Left wall of a walking toy's torso and of the narrower hip below. It holds front, deck, hip and back together and carries a shoulder shaft. Datum: middle of the waist, on the wall's outer face; "in" is toward the torso's middle.

- Front: outer face 17.75 ahead; 1.5 mm square holes 3.68 in, at heights 7, 21.3 and 35.6.
- Deck: outer face at height 44.25; the same holes 8 ahead and 8 behind. Slopes 4 long and 2.6 high join it to front and back.
- Hip: side 2.5 further in, 6 deep, its bands 17.5 ahead and behind; one hole in front, 6.18 in and 2.7 below the waist.
- Back: 0.25 thick, inner face 17.5 behind; slots 0.6 × 2.5, 3.05 in, at heights 7 and 35.6. It goes on last.
- Shaft: 4 across, at height 32; the arm slips at 5 N mm.
- Grip 30 N; 30,000 a year.

One piece has to reach four neighbours, so I make it a tray: a flat wall with flanges folded in at front, top and rear, blanked and formed from 0.25 mm DC01. Separate corner strips would double the joints.

The flanges are 2.8 mm deep and lap over front and deck, which hides those cut edges. They are split at each change of slope, with a small round relief, so that neighbouring folds don't tear each other. The rear flange is set in 0.5 further than the front one, because the back lies on top of it.

Below the waist the sheet steps in 2.5 mm through two opposite bends, and carries on as the hip's side with its own two flanges.

Six tabs, 1.2 wide and 1 long, are turned into the front, deck and hip. They swing as they fold, hence holes of 1.5. Two wider tabs stand out at the rear, to be clinched over the back from outside. The shaft turns in a plain 4.15 mm hole.

The model, in FreeCAD:

```python
"""Left side, seen from outside. Origin: the brief's datum; x points to the rear, y up and z out of the torso."""

import FreeCAD as App
import Part
from FreeCAD import Vector
from math import atan2, cos, degrees, radians, sin, tan

TIN = 0.25
FOLD_R = 0.4
TAB_W, TAB_L, TAB_R, HEM_R = 2.2, 1.6, 0.15, TIN / 2
TORSO_W, TORSO_D = 44, 36
FLOOR_Z, WAIST_Z, TOP_Z = 18, 24, 68.5
BEVEL_Y = 4
BEVEL_Z = 2.6
HIP_W = 39
FLANGE_W, FLANGE_GAP, RELIEF = 2.8, 0.15, 0.6
CLIP_W = 1.2
CLIP_L = 1
CLIP_ZS, CLIP_YS, HIP_CLIP_Z = (31, 45.3, 59.6), (-8, 8), 21.3
REAR_CLIP_ZS = CLIP_ZS[::2]
SHOULDER_Z = 56
BEARING_D = 4
LOOSE_PLAY = 0.15
FRONT_Y = TORSO_D / 2 - TIN  # outer faces of front and back
FOLD = FOLD_R + TIN
BEVEL_ANGLE = degrees(atan2(BEVEL_Z, BEVEL_Y))


def polar(radius, angle, centre=(0, 0)):
    return centre[0] + radius * cos(radians(angle)), centre[1] + radius * sin(radians(angle))


def walk(start, heading, t, moves):
    """The middle line of a strip t thick. A move is a length, or (degrees to the left, inner radius). Gives (point, heading) at the start, and after each half move."""
    point, stations = start, [(start, heading)]
    for move in moves:
        for _ in range(2):
            if isinstance(move, tuple):
                side, radius = (90 if move[0] > 0 else -90), move[1] + t / 2
                centre = polar(radius, heading + side, point)
                heading += move[0] / 2
                point = polar(radius, heading - side, centre)
            else:
                point = polar(move / 2, heading, point)
            stations.append((point, heading))
    return stations


def strip(plane, start, heading, t, moves):
    """The section of a bent strip."""
    stations = walk(start, heading, t, moves)
    left, right = ([plane.multVec(Vector(*polar(t / 2, way + side, point), 0)) for point, way in stations] for side in (90, -90))
    sides = []
    for face in (left, right):
        edges = []
        for i, move in enumerate(moves):
            if isinstance(move, tuple):
                edges.append(Part.Arc(*face[2 * i:2 * i + 3]).toShape())
            else:
                edges.append(Part.makeLine(face[2 * i], face[2 * i + 2]))
        sides.append(edges)
    outline = sides[0] + [Part.makeLine(left[-1], right[-1])] + sides[1][::-1] + [Part.makeLine(right[0], left[0])]
    return Part.Face(Part.Wire(outline))


def bend_plane(at, along, toward):
    """The plane of a strip that starts at `at`, runs `along` and has `toward` on its left."""
    return App.Placement(at, App.Rotation(along, toward, along.cross(toward), "XYZ"))


def side_corners():
    """The flat of a side panel between its flanges, anticlockwise from the waist. The rear flange is set in, to lie under the back."""
    x, top = TORSO_D / 2 - FOLD, TOP_Z - WAIST_Z - FOLD
    knee = TOP_Z - WAIST_Z - BEVEL_Z - FOLD * tan(radians(45 - BEVEL_ANGLE / 2))
    ridge = TORSO_D / 2 - BEVEL_Y - FOLD * tan(radians(BEVEL_ANGLE / 2))
    rising = 2 * TIN
    slope = BEVEL_Z / BEVEL_Y
    return [(x - rising, 0), (x - rising, knee + slope * rising), (ridge, top), (-ridge, top), (-x, knee), (-x, 0)]


def side_flanges():
    """Each flange of the upper panel: its two ends, how far along it the tabs stand, the gaps at its ends, and whether it is the rear one."""
    corners = side_corners()
    clips = [[z - WAIST_Z for z in REAR_CLIP_ZS], [], [corners[2][0] - y for y in CLIP_YS], [], [corners[4][1] + WAIST_Z - z for z in CLIP_ZS]]
    gaps = [(0, FLANGE_GAP), *[(FLANGE_GAP, FLANGE_GAP)] * 3, (FLANGE_GAP, 0)]
    return list(zip(corners, corners[1:], clips, gaps, [True, False, False, False, False]))


STEP_W = TORSO_D - 2 * FOLD - 2 * (RELIEF + 1.1)  # the step from the torso in to the hip
STEP_RUN = (TORSO_W - HIP_W) / 2 - 2 * FOLD + TIN
HIP_SIDE_TOP, HIP_SIDE_BOTTOM = TIN - FOLD - 0.3, FLOOR_Z - WAIST_Z - 0.2


def hip_flanges():
    """Each flange of the hip's side: its two ends, and how far along it the front one's tab stands."""
    x, clip = FRONT_Y - FOLD, HIP_CLIP_Z - WAIST_Z
    return [((x, HIP_SIDE_BOTTOM), (x, HIP_SIDE_TOP), []),
            ((-x, HIP_SIDE_TOP), (-x, HIP_SIDE_BOTTOM), [HIP_SIDE_TOP - clip])]


def flange(start, end, depth, clips, gaps=(0, 0), rear=False):
    """A flange that is folded in from a side panel, `depth` below its face. Its tabs are turned in; those at the rear stand out, and are folded flat on the back."""
    a, b = Vector(*start, -depth - TIN / 2), Vector(*end, -depth - TIN / 2)
    length = (b - a).Length
    along = (b - a).normalize()
    out, inward = along.cross(Vector(0, 0, 1)), Vector(0, 0, -1)
    if rear:
        width, moves = TAB_W, [(-90, HEM_R), (90, HEM_R), TAB_L]
    else:
        width, moves = CLIP_W, [(90, TAB_R), CLIP_L]
    plane = bend_plane(a + along * gaps[0], out, inward)
    lip = strip(plane, (0, 0), 0, TIN, [(90, FOLD_R), FLANGE_W - FOLD]).extrude(along * (length - sum(gaps)))
    tabs = []
    for distance in clips:
        plane = bend_plane(a + along * (distance - width / 2), out, inward)
        tabs.append(strip(plane, (FOLD - TIN / 2, FLANGE_W - TIN / 2), 90, TIN, moves).extrude(along * width))
    return [lip] + tabs


step, hip_x = (TORSO_W - HIP_W) / 2, FRONT_Y - FOLD

corners = [Vector(x, y, -TIN) for x, y in side_corners()]
panel = Part.Face(Part.makePolygon(corners + corners[:1])).extrude(Vector(0, 0, TIN))

cutouts = [Part.makeBox(STEP_W, 2 * FOLD, 3 * TIN, Vector(-STEP_W / 2, -FOLD, -2 * TIN))]
for x in (-STEP_W / 2 - RELIEF, STEP_W / 2):
    cutouts.append(Part.makeBox(RELIEF, 2 * (FOLD + TIN), 3 * TIN, Vector(x, -FOLD - TIN, -2 * TIN)))
for x, y in side_corners()[1:5]:
    cutouts.append(Part.makeCylinder(FLANGE_GAP + 0.1, 3 * TIN, Vector(x, y, -2 * TIN)))
# The shoulder's bearing
cutouts.append(Part.makeCylinder((BEARING_D + LOOSE_PLAY) / 2, 3 * TIN, Vector(0, SHOULDER_Z - WAIST_Z, -2 * TIN)))
for cutout in cutouts:
    panel = panel.cut(cutout)

pieces = []
for start, end, clips, gaps, rear in side_flanges():
    pieces += flange(start, end, 0, clips, gaps, rear)

moves = [(90, FOLD_R), STEP_RUN, (-90, FOLD_R), TIN - FOLD - HIP_SIDE_TOP]
plane = bend_plane(Vector(-STEP_W / 2, FOLD, -TIN / 2), Vector(0, -1, 0), Vector(0, 0, -1))
pieces.append(strip(plane, (0, 0), 0, TIN, moves).extrude(Vector(STEP_W, 0, 0)))

pieces.append(Part.makeBox(2 * hip_x, HIP_SIDE_TOP - HIP_SIDE_BOTTOM, TIN, Vector(-hip_x, HIP_SIDE_BOTTOM, -step - TIN)))
for start, end, clips in hip_flanges():
    pieces += flange(start, end, step, clips)

result = panel.multiFuse(pieces).removeSplitter()
Part.show(result)
```
